- Drives a machine axis along a rack. It bolts to a servo gearbox's output face, which is the datum, and must come off again.
- Rack: module 2, pressure angle 20°, right hand, 19.5283°, 24 wide from 11 to 35 in front of the face, pitch line 30.8 from the axis.
- Gearbox face: 50 mm boss; recess 20 across and 6 deep; eight M6 threads, 12 deep, on a 31.5 circle.
- Two 5 mm dowels stand 6 out of the face on a 41 circle, 22.5° from the nearest screw.
- 140 N m, which is 4.55 kN on the teeth, in both directions.
- Emergency stops reach 280 N m.
- It works in the open, with dust and chips about.

A right-hand rack needs a left-hand pinion, and a 61.5 mm pitch circle at this helix gives 29 teeth. They are 26 mm wide, 1 mm more than the rack on each side, behind a 10 mm hub that brings them level with it.

Open teeth under reversing load call for case-hardened 16MnCr5: turned, drilled, hobbed, hardened, then ground on flanks, faces and spigot. Hardening shifts the dowel holes by more than their play, so they are drilled undersize and hard-milled to size and place from the ground spigot.

Eight M6 × 30 screws of class 12.9 clamp it. Friction holds 8 × 16.2 kN × 0.12 × 15.75 mm = 245 N m, and the dowels take the rest of a stop. The heads sit in counterbores 16 mm deep, which leaves 20 mm of steel under them, 10 mm of thread in the gearbox, and 7.3 mm between counterbores and tooth roots.

A 19.98 mm spigot centres it. The dowel holes are 5.02 mm and the dowels, ground to m6, 5.004 to 5.012 mm; that leaves about 0.01 mm of play, so the pinion draws off. The bore is 15 mm.

CAD program (CadQuery, mm):

```python
"""Pinion. Left-hand helical rack pinion with its hub. The screws' friction carries 245 N m.

The solid starts at z = 0 with the end of its spigot; the gearbox's face is at z = 5, and the teeth lie above it.
Names that end in _Z count from a plane 128 mm behind that face.
"""

import math
import cadquery as cq

EDGE = 0.3
LEAD_IN = 0.5
SEAT_FIT = 0.02  # play of the spigot in the gearbox's recess
CLEARANCE = {3: 3.4, 5: 5.5, 6: 6.6}
COUNTERBORE = {3: 6.5, 6: 10.5}
SHOULDER_FILLET = 0.8
UNDERCUT_W, UNDERCUT_DEPTH = 1, 0.2  # run-out of the wheel at a ground shoulder
PRESSURE_ANGLE = 20
OUTPUT_Z, BOSS_D = 128, 50
OUTPUT_CIRCLE, OUTPUT_SCREWS, OUTPUT_THREAD = 31.5, 8, 6
RECESS_D = 20
DOWELS = 2
DOWEL_D = 5
DOWEL_CIRCLE = 41
DOWEL_ANGLE = 180 / OUTPUT_SCREWS
PINION_MODULE, PINION_TEETH, PINION_HELIX = 2, 29, -19.5283
PINION_W, PINION_L, PINION_BORE, TIP_CHAMFER = 26, 36, 15, 0.7
PINION_THINNING = 0.05
PINION_PITCH_D = PINION_MODULE * PINION_TEETH / math.cos(math.radians(PINION_HELIX))
PINION_TIP_D = PINION_PITCH_D + 2 * PINION_MODULE
TOP_Z = OUTPUT_Z + PINION_L
SPIGOT_D, SPIGOT_L = RECESS_D - SEAT_FIT, 5
PINION_Z = OUTPUT_Z - SPIGOT_L
PINION_SCREW_Z = 148
DOWEL_BORE, DOWEL_BORE_DEPTH = DOWEL_D + 0.02, 7  # F7, so that the pinion draws off


def outline(base, *corners):
    """A turned outline as (diameter, height over base). A corner is (diameter, height), with its chamfer as a third size."""
    points = []
    for k, (d, z, *chamfer_size) in enumerate(corners):
        if not chamfer_size:
            points.append((d, z - base))
            continue
        for other in (corners[k - 1], corners[k + 1]):
            share = chamfer_size[0] / math.hypot((other[0] - d) / 2, other[1] - z)
            points.append((d + (other[0] - d) * share, z + (other[1] - z) * share - base))
    return points


def polar(r, angle):
    return r * math.cos(math.radians(angle)), r * math.sin(math.radians(angle))


def half_tooth(module, teeth, r, helix):
    """Half the angle that an outer involute tooth spans at radius r, square to the axis."""
    slant, flank = math.cos(math.radians(helix)), math.tan(math.radians(PRESSURE_ANGLE))
    pressure = math.atan(flank / slant)
    roll = math.acos(min(1, module * teeth / 2 / slant * math.cos(pressure) / r))
    return math.degrees(math.pi / 2 / teeth + math.tan(pressure) - pressure - math.tan(roll) + roll)


def gap_section(flank, root_r):
    """A tooth gap about +x, from the points of one flank, which begin at the round root."""
    other = [(x, -y) for x, y in flank]
    return (
        cq.Workplane("XY")
        .spline(other)
        .lineTo(*flank[-1])
        .spline(flank[::-1])
        .threePointArc((root_r, 0), other[0])
        .wire()
        .val()
    )


def twisted(section, pitch_d, helix, width):
    """Carries a tooth gap along its helix from z = 0 to width, and a little past both ends."""
    twist = math.degrees(math.tan(math.radians(helix)) / (pitch_d / 2))
    steps = 2 + int(abs(twist) * width / 10)
    heights = [-EDGE + (width + 2 * EDGE) * k / steps for k in range(steps + 1)]
    return cq.Solid.makeLoft([section.moved(cq.Location((0, 0, z), (0, 0, 1), twist * z)) for z in heights])


def tooth_gap(module, teeth, thinning, helix, width):
    """One gap of an outer gear, from its round root to beyond the tips. At z = 0 it lies on +x."""
    pitch_r = module * teeth / 2 / math.cos(math.radians(helix))
    radii = [pitch_r + module * (-1 + 2.2 * k / 5) for k in range(6)]
    play = math.degrees(thinning / 2 / pitch_r)
    flank = [polar(r, 180 / teeth - half_tooth(module, teeth, r, helix) + play) for r in radii]
    return twisted(gap_section(flank, pitch_r - 1.25 * module), 2 * pitch_r, helix, width)


PINION_SECTION = outline(
    PINION_Z,
    (PINION_BORE + 2 * EDGE, PINION_Z), (SPIGOT_D, PINION_Z, LEAD_IN),
    (SPIGOT_D, OUTPUT_Z - UNDERCUT_W), (SPIGOT_D - 2 * UNDERCUT_DEPTH, OUTPUT_Z - UNDERCUT_W),
    (SPIGOT_D - 2 * UNDERCUT_DEPTH, OUTPUT_Z), (BOSS_D, OUTPUT_Z, EDGE),
    (BOSS_D, TOP_Z - PINION_W), (PINION_TIP_D, TOP_Z - PINION_W, TIP_CHAMFER), (PINION_TIP_D, TOP_Z, TIP_CHAMFER),
    (PINION_BORE, TOP_Z, LEAD_IN), (PINION_BORE, PINION_Z + EDGE))
TEETH_START = TOP_Z - PINION_W - PINION_Z

# Turned blank, with the fillet between the boss and the teeth
reach = BOSS_D / 2 + 1
pinion = (
    cq.Workplane("XZ")
    .polyline([(d / 2, z) for d, z in PINION_SECTION])
    .close()
    .revolve(360, (0, 0, 0), (0, 1, 0))
    .edges(cq.selectors.BoxSelector(
        (-reach, -reach, TEETH_START - 1), (reach, reach, TEETH_START + 1), boundingbox=True))
    .fillet(SHOULDER_FILLET)
)

# Teeth
gap = tooth_gap(PINION_MODULE, PINION_TEETH, PINION_THINNING, PINION_HELIX, PINION_W)
pinion = (
    pinion.copyWorkplane(cq.Workplane("XY", origin=(0, 0, TEETH_START)))
    .polarArray(0, 0, 360, PINION_TEETH)
    .cutEach(lambda loc: gap.moved(loc), True)
)

# Screw holes, with their counterbores from the top
pinion = (
    pinion.copyWorkplane(cq.Workplane("XY", origin=(0, 0, TOP_Z - PINION_Z)))
    .polarArray(OUTPUT_CIRCLE / 2, 0, 360, OUTPUT_SCREWS)
    .cskHole(COUNTERBORE[OUTPUT_THREAD], COUNTERBORE[OUTPUT_THREAD] + 2 * EDGE, 90, TOP_Z - PINION_SCREW_Z)
    .polarArray(OUTPUT_CIRCLE / 2, 0, 360, OUTPUT_SCREWS)
    .hole(CLEARANCE[OUTPUT_THREAD])
)

# Dowel bores, from the face that looks toward the gearbox
pinion = (
    pinion.copyWorkplane(cq.Workplane(cq.Plane((0, 0, SPIGOT_L), (1, 0, 0), (0, 0, -1))))
    .polarArray(DOWEL_CIRCLE / 2, -DOWEL_ANGLE, 360, DOWELS)
    .cskHole(DOWEL_BORE, DOWEL_BORE + 2 * EDGE, 90, DOWEL_BORE_DEPTH)
)

result = pinion
```
